1,000 a year are needed of a guide for the outer side of a right prosthetic thigh socket. It leads a strut, 26 mm wide and 3 mm thick, and turns back the cords that tighten the socket. Heights run up the strut from midway between its two screws. The nylon wrap beneath begins at -22 mm, and the strut's end lies between +17 and +87 mm. The strut stands 1.6 mm off the wrap on a land of 32 × 16 mm with 45° flanks. One 1 mm cord comes from the front and one from behind; each must turn back at about +7 and +53 mm, within 35 mm of the strut's centre line. One dial winds both, so they pull together; allow 100 N in each. That dial, 40 mm across, sits about 45 mm forward at +122 mm. The wrap flexes, and hands and clothing rub the piece.

The cords need smooth bends and the wrap needs a piece that flexes, so one TPU moulding does both jobs.

Four half-round ways are moulded into its underside, two at the front edge and two at the rear. They are 2 mm wide, with a middle radius of 7 mm, and the wrap closes them below. A turned cord presses with 2 × 100 N on about 12 × 1 mm, or 17 MPa, which calls for a hard grade. Front and rear cords pull against each other, so little of that reaches the fastening: a single flush rivet at +98 mm, above the strut's end.

The channel is 26.3 mm wide, with an opening in its floor for the wrap's land. The rail is 54 mm wide, and its top corners are rounded at 22 mm, which leaves fingers more room round the dial. Eleven low ribs stand on each side of the strut.

The model, in CadQuery:

```python
"""Right rail, drawn for the left leg and then mirrored: -x is outward and -y forward.

z runs upright from the socket's foot. The brief's zero, midway between the strut's screws, lies at z = 89, and the strut leans 11 degrees from upright.
"""

import math
import cadquery as cq

EDGE = 0.5  # a countersink runs on so far past its rivet's head
BOND = 0.1
WRAP = [  # straight along the struts; it bells out under the groin and curves in over the hip
    (40, -60, 60, -91, 29, 2.1, 2.1, -31),
    (190, -84, 84, -94, 68, 2.1, 2.1, -13),
    (215, -88, 88, -94.5, 74.5, 2.1, 2.1, -10),
    (240, -94, 90.5, -95, 80, 2.1, 2.1, -7.5),
    (270, -100, 89.5, -95, 83, 2.1, 2.1, -6),
    (330, -103, 80, -94, 82, 2.1, 2.1, -6),
]
WRAP_WALL = 3
WRAP_TUCK = 4
RIVET_HOLE_D = 3.2
RIVET_HEAD_D = 5.25
STRUT_W = 26
STRUT_R = 8
STRUT_Z = 103
STRUT_STAND = 1.6
STRUT_PLAY = 0.3
STRUT_TOP = 73
STRUT_PITCH = 14
STRUT_FIRST_HOLE = -21
LAND_W = 16
LAND_L = 32
LAND_T = 5
STAY_T = 2.5
RAIL_RIVET = 185  # z
CORD_WAY_W = 2
CORD_WAY_R = 7
CORD_GROOVE = 1.4
RAIL = [(-45, 31, 6.4, 1.8), (15, 31, 6.2, 1.8), (68, 31, 6, 1.8), (100, 31, 2.2, 1.6)]
SADDLE_END, RAIL_TOP, RAIL_W, RAIL_NOSE_R, RAIL_WAYS = 68, 195, 54, 22, (96, 141)
RAIL_RIBS, RAIL_RIB_PITCH, RAIL_RIB, RAIL_RIB_MIDDLE = 11, 9, (11, 4, 1.8), 19  # length, width, height


def sin(degrees):
    return math.sin(math.radians(degrees))


def cos(degrees):
    return math.cos(math.radians(degrees))


def even(rows, count=22):
    """Rows at even steps, on curves that pass through the given ones without overshooting."""
    steps = [math.hypot(b[0] - a[0], max(abs(v - u) for u, v in zip(a[1:5], b[1:5]))) for a, b in zip(rows, rows[1:])]
    rates = [[(v - u) / h for u, v in zip(a, b)] for a, b, h in zip(rows, rows[1:], steps)]
    slopes = [rates[0], *([2 * p * q / (p + q) if p * q > 0 else 0 for p, q in zip(a, b)] for a, b in zip(rates, rates[1:])), rates[-1]]
    out = []
    for i in range(count):
        s, k = i * sum(steps) / (count - 1), 0
        while k < len(steps) - 1 and s > steps[k]:
            s, k = s - steps[k], k + 1
        t, h = s / steps[k], steps[k]
        out.append([(1 + 2 * t) * (1 - t) ** 2 * a + t * (1 - t) ** 2 * h * p + t * t * (3 - 2 * t) * b + t * t * (t - 1) * h * q
                    for a, b, p, q in zip(rows[k], rows[k + 1], slopes[k], slopes[k + 1])])
    return out


def grown(rows, out):
    """The rows of a surface that lies so much further out."""
    near = [(rows[max(k - 1, 0)], rows[min(k + 1, len(rows) - 1)]) for k in range(len(rows))]
    return [(row[0], *(row[i] + out * (-1) ** i * math.hypot(1, (b[i] - a[i]) / (b[0] - a[0])) for i in range(1, 5)), *row[5:])
            for row, (a, b) in zip(rows, near)]


def on_row(row, angle):
    """The point of a row at an angle from the front toward +x."""
    z, x0, x1, y0, y1, front, back, widest = row
    s, c = sin(angle), cos(angle)
    power = front if c > 0 else back
    reach = (abs(s) ** power + abs(c) ** power) ** (-1 / power)
    return cq.Vector((x0 + x1) / 2 + (x1 - x0) / 2 * reach * s, widest - c * reach * (widest - y0 if c > 0 else y1 - widest), z)


RING_ANGLES = [185 + 10 * k for k in range(36)]


def ring(points):
    return cq.Wire.assembleEdges([cq.Edge.makeSpline(points, periodic=True, parameters=list(range(len(points) + 1)))])


def body(rows, out=0):
    """A smooth solid along z through the rows, grown by out."""
    return cq.Solid.makeLoft([ring([on_row(row, a) for a in RING_ANGLES]) for row in grown(even(rows), out)])


def spot(rows, z, angle, out=0):
    """A point on a sculpted body."""
    rows = grown(even(rows), out)
    a, b = next((a, b) for a, b in zip(rows, rows[1:]) if b[0] >= z)
    t = (z - a[0]) / (b[0] - a[0])
    return on_row([u + (v - u) * t for u, v in zip(a, b)], angle)


def wall(rows, z, angle, out=0):
    """The plane that touches a sculpted body there: y runs up its wall and z outward."""
    along = (spot(rows, z + 3, angle) - spot(rows, z - 3, angle)).normalized()
    normal = (spot(rows, z, angle + 3) - spot(rows, z, angle - 3)).cross(along).normalized()
    return cq.Plane(spot(rows, z, angle) + normal * out, along.cross(normal), normal)


def onto(rows, at, out=0):
    """The point of a sculpted body that lies level with a point, and the same way from its middle."""
    left, right, front, back = (spot(rows, at.z, angle, out) for angle in (-90, 90, 0, 180))
    deep = left.y - front.y if at.y < left.y else back.y - left.y
    return spot(rows, at.z, math.degrees(math.atan2((2 * at.x - left.x - right.x) / (right.x - left.x), (left.y - at.y) / deep)), out)


def dropped(rows, at, way, out=0):
    """Where a line from a point near a sculpted body meets it."""
    at, way = cq.Vector(at), cq.Vector(way)
    for _ in range(8):
        at = at + way * (onto(rows, at, out) - at).dot(way)
    return at


OUTER_WRAP = [(z, x0, x1, y0 + WRAP_TUCK, *rest) for z, x0, x1, y0, *rest in WRAP]
STRUT_SEAT = wall(WRAP, STRUT_Z, 90, STRUT_STAND)
WRAP_GRIP = WRAP_WALL + STAY_T


def rivet_hole():
    """Through a wrap and what lies on it, countersunk from both sides."""
    r, head, cone = RIVET_HOLE_D / 2, RIVET_HEAD_D / 2 + EDGE, (RIVET_HEAD_D - RIVET_HOLE_D) / 2
    return (
        cq.Workplane("XZ")
        .polyline([(0, 4), (0, -WRAP_GRIP - EDGE), (head, -WRAP_GRIP - EDGE), (r, cone - WRAP_GRIP), (r, -cone), (head, EDGE), (head + 1, 4)])
        .close()
        .revolve(360, (0, 0, 0), (0, 1, 0))
    )


def saddle(rows, seat, stations, up=0):
    """A swell along a strut: as high as its face beside it, and running out into the wrap."""
    sections = []
    for y, half, crown, edge in stations:
        a, top, b = (dropped(rows, seat.toWorldCoords((x, y, 0)), seat.zDir) + seat.zDir * (high + up) for x, high in ((-half, edge), (0, crown), (half, edge)))
        corners = [b, b - seat.zDir * 10, a - seat.zDir * 10, a]
        sides = [cq.Edge.makeLine(p, q) for p, q in zip(corners, corners[1:])]
        sections.append(cq.Wire.assembleEdges([cq.Edge.makeThreePointArc(a, top, b), *sides]))
    return cq.Solid.makeLoft(sections)


def beside_strut(z, aside):
    """y and z so far behind a strut's middle."""
    return spot(WRAP, z, 90).y + aside, z


def saddle_reach(width, top, corner):
    edge = [beside_strut(z, aside) for z, aside in ((SADDLE_END, -width / 2), (SADDLE_END, width / 2), (top, width / 2), (top, -width / 2))]
    sketch = (
        cq.Sketch()
        .polygon([*edge, edge[0]])
        .vertices("<Y").fillet(3)
        .reset()
        .vertices(">Y").fillet(corner)
        .reset()
    )
    return cq.Workplane("YZ", origin=(50, 0, 0)).placeSketch(sketch).extrude(55, taper=1)


def strut_channel(seat):
    """A strut slides in it, and the wrap's flat comes up through its floor."""
    strut = cq.Sketch().rect(STRUT_W + STRUT_PLAY, 2 * (STRUT_TOP + STRUT_PLAY)).vertices().fillet(STRUT_R).reset()
    return (
        cq.Workplane(seat)
        .placeSketch(strut)
        .extrude(8, taper=-12)
        .pushPoints([(0, STRUT_FIRST_HOLE + STRUT_PITCH / 2)])
        .slot2D(LAND_L + 4 * STRUT_STAND, LAND_W + 4 * STRUT_STAND, 90)
        .extrude(-LAND_T - 1, taper=12)
    )


def cord_ways(rows, places):
    """A wrap with the curved ways on it that turn a cord back under the rail."""
    tubes = [
        cq.Workplane("YZ", origin=(at.x - 10, at.y, at.z))
        .circle(CORD_WAY_R + CORD_WAY_W / 2)
        .circle(CORD_WAY_R - CORD_WAY_W / 2)
        .extrude(20)
        .val()
        for at in places
    ]
    ways = cq.Workplane(obj=cq.Compound.makeCompound(tubes)).intersect(cq.Workplane(obj=body(rows, CORD_GROOVE)))
    return ways.union(cq.Workplane(obj=body(rows, BOND)))


def rail_way(z, side):
    """The middle of a way in the rail's front (-1) or rear (1) edge."""
    return dropped(OUTER_WRAP, (spot(WRAP, z, 90).x, *beside_strut(z, side * RAIL_W / 2)), (1, 0, 0))


def rail_ribs(seat):
    length, width, high = RAIL_RIB
    outlines = (
        cq.Workplane(seat)
        .workplane(offset=-8)
        .center(0, RAIL_RIB_MIDDLE)
        .rarray(STRUT_W + length + 3, RAIL_RIB_PITCH, 2, RAIL_RIBS)
        .rect(length, width)
        .vals()
    )
    ribs = []
    for outline in outlines:
        face = cq.Face.makeFromWires(outline)
        face = face.fillet2D(1.2, face.Vertices())
        ribs.append(cq.Solid.extrudeLinear(face, cq.Vector(18, 0, 0)))
    return cq.Workplane(obj=cq.Compound.makeCompound(ribs)).intersect(cq.Workplane(obj=saddle(OUTER_WRAP, seat, RAIL, high)))


def rail_form():
    rivet = rivet_hole().val().moved(cq.Location(wall(WRAP, RAIL_RIVET, 90, STAY_T)))
    return (
        cq.Workplane(obj=saddle(OUTER_WRAP, STRUT_SEAT, RAIL))
        .intersect(saddle_reach(RAIL_W, RAIL_TOP, RAIL_NOSE_R))
        .union(rail_ribs(STRUT_SEAT))
        .cut(strut_channel(STRUT_SEAT))
        .cut(cq.Workplane(obj=rivet))
    )


def rail_room():
    return cord_ways(OUTER_WRAP, [rail_way(z, side) for z in RAIL_WAYS for side in (1, -1)])


def make_left_rail():
    """The ribbed guide of the outer strut and of the cords."""
    return rail_form().cut(rail_room())


left = make_left_rail()

result = left.mirror("YZ")
```
